Three identical posts hold apart the two steel plates of a disk drive's arm motor. Design the post; we need 6,000,000 a year.

With z0 on the lower plate's top: the plates are 2.5 mm thick and face each other 4.6 mm apart. Both have 2.6 mm holes, countersunk to 4.4 mm on their upper sides. Under the lower plate the housing has an M2 thread, 3.7 mm deep. An M2 x 5 countersunk screw comes down through the upper plate. Magnets pull the plates together with about 55 N in all.

Two posts also carry a rubber sleeve, 3.7 mm in bore and 2.5 mm high, which stops the arm; the arm passes at z1.55 to 3.05. On one post a plastic latch stops against a hard round face, 6.6 mm across, between z0.25 and z1.1. The sleeve, 6.24 mm across when fitted, must not touch the latch.

One post does all three jobs, so there is one part to make and none to mix up. Stepped round parts by the million are cold-headed: C10C steel, two blows, a rolled M2 stud, then slotted, drilled, tapped, tumbled and nickel-plated against rust.

The 6.6 mm collar is the main feature. It spans the lower plate's 4.4 mm countersink and clamps on flat steel outside it. It is also the latch's hard stop, standing 0.18 mm proud of the rubber. At 1.1 mm high it passes 0.45 mm under the arm and gives the sleeve a ledge.

Above it the post is 4 mm across, which stretches the sleeve so that it stays put. The shoulder-to-top height of 4.6 mm sets the gap.

The stud reaches 5.3 mm down, for 2.8 mm in the housing. The top is threaded 3.2 mm deep for the 2.5 mm of screw that arrives, and slotted for a driver.

The model, in FreeCAD:

```python
"""Spacer. A post: its stud screws the lower yoke to the base, its collar stops the latch, and its top carries the upper yoke."""

import FreeCAD as App
import Part
from FreeCAD import Vector

SCREW = 2
ARM_T = 1.5
MAGNET_T = 1.2
AIR_GAP = 0.35
SPACER_D = 4
SPACER_COLLAR = (6.6, 1.1)
SPACER_SHANK = (2.3, 1.8)
SPACER_STUD = 5.3
SPACER_THREAD = 3.2
SPACER_SLOT = (0.6, 0.5)
YOKE_GAP = 2 * (MAGNET_T + AIR_GAP) + ARM_T

collar_d, collar_h = SPACER_COLLAR
shank_d, shank_h = SPACER_SHANK
slot_w, slot_deep = SPACER_SLOT

collar = Part.makeCylinder(collar_d / 2, collar_h)
post = Part.makeCylinder(SPACER_D / 2, YOKE_GAP - collar_h, Vector(0, 0, collar_h))
shank = Part.makeCylinder(shank_d / 2, shank_h, Vector(0, 0, -shank_h))
stud = Part.makeCylinder(SCREW / 2, SPACER_STUD - shank_h, Vector(0, 0, -SPACER_STUD))
spacer = collar.multiFuse([post, shank, stud])

top = Vector(0, 0, YOKE_GAP)
down = Vector(0, 0, -1)
thread = Part.makeCylinder(SCREW / 2, SPACER_THREAD, top, down)
pilot = Part.makeCylinder(0.8, SPACER_THREAD + 0.6, top, down)
slot = Part.makeBox(2 * SPACER_D, slot_w, slot_deep,
                    Vector(-SPACER_D, -slot_w / 2, YOKE_GAP - slot_deep))
spacer = spacer.cut(thread).cut(pilot).cut(slot)

result = spacer.removeSplitter()
Part.show(result)
```
